The welded frame of a floor-standing cooking machine has a narrow bay for electrics. This member ties its upright posts together, front and rear, at the bottom and the top. The posts are 30 mm square with flat faces 103.8 mm apart. At the bottom, a castor plate lies flush with the posts' lower ends and a floor sheet lies 30 mm above them; at the top, the worktop rests level with the post tops. If the machine rocks onto two castors, one corner carries about 1 kN. The kitchen is hosed daily. We need 2,000 a year.

The castor plate and the floor sheet set a height of 30 mm, so I use 30 × 30 square tube with a 2 mm wall, cut to 103.8 mm. It matches the posts' width, and the side faces line up for the sheets.

With 1 kN at mid-span, the bending moment is 1,000 N × 103.8 mm / 4 = 26 N·m. The section modulus is a little under 1,960 mm³, so the stress is about 13 MPa. Strength doesn't decide the wall; 2 mm is there to weld easily.

304 stands the hosing without paint. Both ends are plain square saw cuts that butt on the posts, and welding them all round closes the tube to water. There are no holes, so all four pieces are the same and can go in either way round.

CAD program (build123d, mm):

```python
"""Short rail."""

from build123d import *

X = Vector(1, 0, 0)
Z = Vector(0, 0, 1)
RIVET_HOLE = 6
RIVET_HEAD = 9
SKIN = 1.2
WIDTH = 720
SIDE = 5  # the worktop overhangs the side panels
TUBE, TUBE_WALL, TUBE_R = 30, 2, 3  # frame
FY1 = WIDTH - SIDE - SKIN
MID = 550  # wet side | electrical side
NARROW_L = FY1 - MID - 2 * TUBE


def at(point, z=Z, x=None):
    """A place: the piece's origin on the point, its z and x along these ways."""
    return Location(Plane(Vector(point), x_dir=x, z_dir=z))


length = NARROW_L
nuts = ()

with BuildPart() as tube:
    with BuildSketch():
        RectangleRounded(TUBE, TUBE, TUBE_R)
        RectangleRounded(TUBE - 2 * TUBE_WALL, TUBE - 2 * TUBE_WALL, TUBE_R - TUBE_WALL, mode=Mode.SUBTRACT)
    extrude(amount=length)
    if nuts:
        with Locations(*[at((TUBE / 2, 0, z), X) for z in nuts]):
            CounterSinkHole(RIVET_HOLE / 2, RIVET_HEAD / 2, TUBE_WALL + 1, 90)

result = tube.part
```
